Under a pool cleaner, a rotating sweeper moves dirt toward the suction mouth. It also carries two replaceable brushes.

Heights are above the pool floor; radii are from the vertical spin axis.

- A ball bearing, 10 x 26 x 8 mm, sits at height 64 to 72 and guides the sweeper.
- The drive shaft, a 6 mm hexagon, comes down through the bearing to height 44 and has an M3 thread in its end.
- The surrounding bore has a radius of 76.4 mm and a roof at 59.7 mm, with a 21 mm hole for the stem. Toward the cleaner's corners the roof curves down, to 56.5 mm at the bore.
- Brushes are 3 mm thick and centred at radius 51. Each has a tongue 27.6 mm long, from height 32.8 to 47.8, then a 16 mm neck whose barbs catch at 50.15.
- A soft plug is available: 11 mm head, 1.2 mm thick, on a 7.7 mm shank.

It turns at 70 rpm; a jam puts 1.37 N m on it. Water must drain out when the cleaner is lifted. Needed: 60,000 a year.

I mould the whole sweeper in PP, a tough material that pool water does not attack.

A disc of 67 mm radius, with its top at height 50, carries six blades and two brush sockets at 45 degree steps. This leaves over 9 mm to the bore, and over 8 mm to the roof where it curves down. The blades reach down to 9.5 mm above the floor. They and the sockets all point downward, so they draw from one side of the mould.

The middle is a hollow bell, 2.2 mm thick, which stiffens the disc. Its hollow opens upward and would hold water, so a 4 mm hole drains its foot.

The stem ends in a 9.85 mm journal for the bearing. Its hexagon socket takes in 28 mm of shaft, and three ribs fit it closely over the lower 20 mm. An M3 screw goes in from below against a 2.4 mm seat, and the plug closes the way to it, flush with the underside. The brushes' necks click through slots in the disc.

CAD program (CadQuery, mm):

```python
"""Impeller. A bell with six blades and two sockets for the brushes; its stem runs in the ball bearing, and is screwed to its shaft from below."""

import math
import cadquery as cq

WALL = 2.4
THIN = 2.2  # wall of the bell and the disc
DRAFT = 1.0
LEAST_DRAFT = 0.6  # tall ribs, bores and seams
SLIP = 0.15  # hubs slide onto their shafts and into their bearings, whose acetal rings would bind on a tight seat
HEX = 6
RIB_W = 0.6
BEARING_BORE = 10
BEARING_W = 8
JOURNAL_R = (BEARING_BORE - SLIP) / 2
END_SCREW_D = 3
DECK_Z = 64
IMPELLER_R, IMPELLER_HUB_R, IMPELLER_Z, BLADE_PLACES = 67, 20, (10, 50), 8
BRUSH_R = 51
BRUSH_T = 3
BUNG_D, BUNG_HEAD_D, BUNG_HEAD_T = 7.6, 11, 1.2  # closes the way to the impeller's screw
BELL_DRAIN, BELL_DRAIN_D = (15, 1.5 * 360 / BLADE_PLACES), 4  # (radius, degrees): at the foot of the bell, between two blades
IMPELLER_SHAFT_Z = 44
SIDES = (1, -1)


def slope(degrees):
    return math.tan(math.radians(degrees))


def polar(r, degrees):
    return r * math.cos(math.radians(degrees)), r * math.sin(math.radians(degrees))


def at_z(z, x=0, y=0):
    return cq.Workplane("XY", origin=(x, y, z))


def turned(profile):
    """Revolves (r, z) points about the upright axis."""
    return cq.Workplane("XZ").polyline(profile).close().revolve(360, (0, 0, 0), (0, 1, 0))


def hex_bore(mouth, end):
    """A hexagon socket with draft toward its mouth; a straight rib on every other flat keeps the fit."""
    depth = mouth - end
    corner = ((HEX + SLIP) / 2 + depth * slope(LEAST_DRAFT)) / math.cos(math.radians(30))
    pin = (
        at_z(mouth)
        .polyline([polar(corner, 60 * k) for k in range(6)])
        .close()
        .extrude(-depth, taper=LEAST_DRAFT)
    )
    ribs = (
        at_z(end)
        .polarArray((HEX + SLIP) / 2 + 0.5, 90, 360, 3)
        .rect(1, RIB_W)
        .extrude(min(depth - 0.5, 20))
    )
    return pin.cut(ribs)


def journal(z):
    """The end of a hub's profile: a bearing's seat, from its shoulder at z."""
    return [(JOURNAL_R, z), (JOURNAL_R, z + BEARING_W - 0.4), (JOURNAL_R - 0.4, z + BEARING_W), (0, z + BEARING_W)]


(z0, z1), step = IMPELLER_Z, 360 / BLADE_PLACES


def bell(inset):
    hub = IMPELLER_HUB_R - inset
    return (
        cq.Workplane("XZ")
        .moveTo(0, z0 + inset)
        .lineTo(hub - 6, z0 + inset)
        .threePointArc((hub - 1.9, z0 + 1.7 + inset), (hub, z0 + 5.6 + inset))
        .threePointArc((hub + 4.5, 35 + inset / 3), (36 - inset / 1.5, z1 - THIN + inset))
    )


blade = (
    cq.Workplane("XZ")
    .moveTo(15, z1 - 1)
    .lineTo(15, z0 + 3)
    .lineTo(30, z0 - 0.5)
    .lineTo(46, z0 - 0.5)
    .threePointArc((61, z0 + 6), (IMPELLER_R - 0.8, z0 + 21))
    .lineTo(IMPELLER_R - 0.4, z1 - 1)
    .close()
    .extrude(2, both=True)
    .intersect(at_z(z1, 40).rect(80, 2.7).extrude(-45, taper=LEAST_DRAFT))
)

socket = (
    at_z(z1 - 1, BRUSH_R)
    .placeSketch(cq.Sketch().rect(2 * 15.8, 2 * 3.6).vertices().fillet(1))
    .extrude(-16, taper=DRAFT)
)

part = (
    bell(0)
    .lineTo(IMPELLER_R, z1 - THIN)
    .lineTo(IMPELLER_R, z1)
    .lineTo(0, z1)
    .close()
    .revolve(360, (0, 0, 0), (0, 1, 0))
)
for k in range(BLADE_PLACES):
    arm = socket if k % (BLADE_PLACES // 2) == 0 else blade
    part = part.union(arm.rotate((0, 0, 0), (0, 0, 1), k * step))
part = part.cut(bell(THIN).lineTo(0, z1).close().revolve(360, (0, 0, 0), (0, 1, 0)))

for way in SIDES:
    part = part.cut(
        at_z(z1 - 17, way * BRUSH_R)
        .rect(2 * 14.1, BRUSH_T + 0.4)
        .extrude(17 - THIN, taper=LEAST_DRAFT)
    )
    part = part.cut(at_z(z1, way * BRUSH_R).rect(2 * 8.1, BRUSH_T + 0.08).extrude(-THIN))

part = part.union(turned([(0, z0 + 1), (6.8, z0 + 1), (6.2, DECK_Z), *journal(DECK_Z)]))

seat, head = IMPELLER_SHAFT_Z - WALL, BUNG_HEAD_D / 2 + 0.15
way_in = [
    (head, z0),
    (head, z0 + BUNG_HEAD_T),
    (BUNG_D / 2, z0 + BUNG_HEAD_T),
    (BUNG_D / 2, z0 + 6),
    (BUNG_D / 2 - 0.3, seat),
    (END_SCREW_D / 2 + 0.2, seat),
    (END_SCREW_D / 2 + 0.2, IMPELLER_SHAFT_Z),
]
part = part.cut(turned([(0, z0), *way_in, (0, IMPELLER_SHAFT_Z)]))
part = part.cut(hex_bore(DECK_Z + BEARING_W, IMPELLER_SHAFT_Z))
part = part.cut(at_z(z0, *polar(*BELL_DRAIN)).circle(BELL_DRAIN_D / 2).extrude(3 * THIN))

result = part
```
